- Seals the lid of a drone's motor pod against rain and dust; the lid comes off for service.
- The pod's rim is 74 x 41 mm outside and 1.5 mm wide. Its corners are rounded by 12 mm at one end and 4.7 mm at the other. At the latter end the rim has a gap 16.4 mm wide, which opens into the arm's tube. A skirt on the circuit board's socket, 16 mm wide and level with the rim, fills it. The tube's bore reaches 2.3 mm past the lid's outer face and is open to the weather there.
- The lid is flat there. Hard posts outside the rim hold it 0.8 mm from the rim.
- A circuit board 34 mm wide stands inside, centred across the pod. It is screwed to round bosses on the lid, which reach 34.2 mm across.
- The seal stays on the lid when that is taken off.
- Air up to 45 °C, next to warm electronics. 800 a year.

The posts fix the gap at 0.8 mm, so the seal's thickness sets its squeeze. I take 1 mm silicone sheet: it is pressed by 0.2 mm, a fifth, however hard the screws are tightened. Common sheet varies by 0.2 mm, which could leave no squeeze at all, so it must be ordered to 1 ±0.1 mm; it is then pressed by 0.1 to 0.3 mm. Silicone stands the warmth of the electronics and springs back after the lid has been off.

The outer edge follows the rim's outline, rounded corners included. The band is 3 mm wide, twice the rim. The rim bears on the outer half, and the rest gives the adhesive more width on the lid. The adhesive is neutral-curing silicone, in a thin film, as ordinary glue doesn't hold on silicone. The extra width doesn't make up for a ring stuck on out of place: if it is 0.4 mm off, the rim bears on only 1.1 mm on the side where the ring has moved inward. The opening is then 35 mm wide, which still clears the board by 0.5 mm a side and the bosses by 0.4 mm.

It is a closed flat ring, cut in one piece on the laser, so there is no joint to leak. Across the rim's gap it bears on the skirt; the slits of 0.2 mm beside the skirt open into the arm's tube. Rain can get into the tube past the lid's edge, and through the slits into the pod, which no ring on the lid can stop. So a bead of neutral-curing silicone must close the tube's open end once the pod is on the arm; it is cut when the lid has to come off, and laid anew afterwards.

CAD program (CadQuery, mm):

```python
"""Pod gasket."""

import cadquery as cq

POD_IN = -38
POD_OUT = 36
POD_HALF = 20.5
POD_R = 12


def pod_solid(height, inset=0.0):
    return (
        cq.Workplane("XY")
        .center((POD_IN + POD_OUT) / 2, 0)
        .rect(POD_OUT - POD_IN - 2 * inset, 2 * (POD_HALF - inset))
        .extrude(height)
        .edges("|Z and >X")
        .fillet(POD_R - inset)
        .edges("|Z and <X")
        .fillet(4.7 - inset)
    )


outside, inside = pod_solid(1), pod_solid(1, 3)
gasket = outside.cut(inside)

result = gasket
```
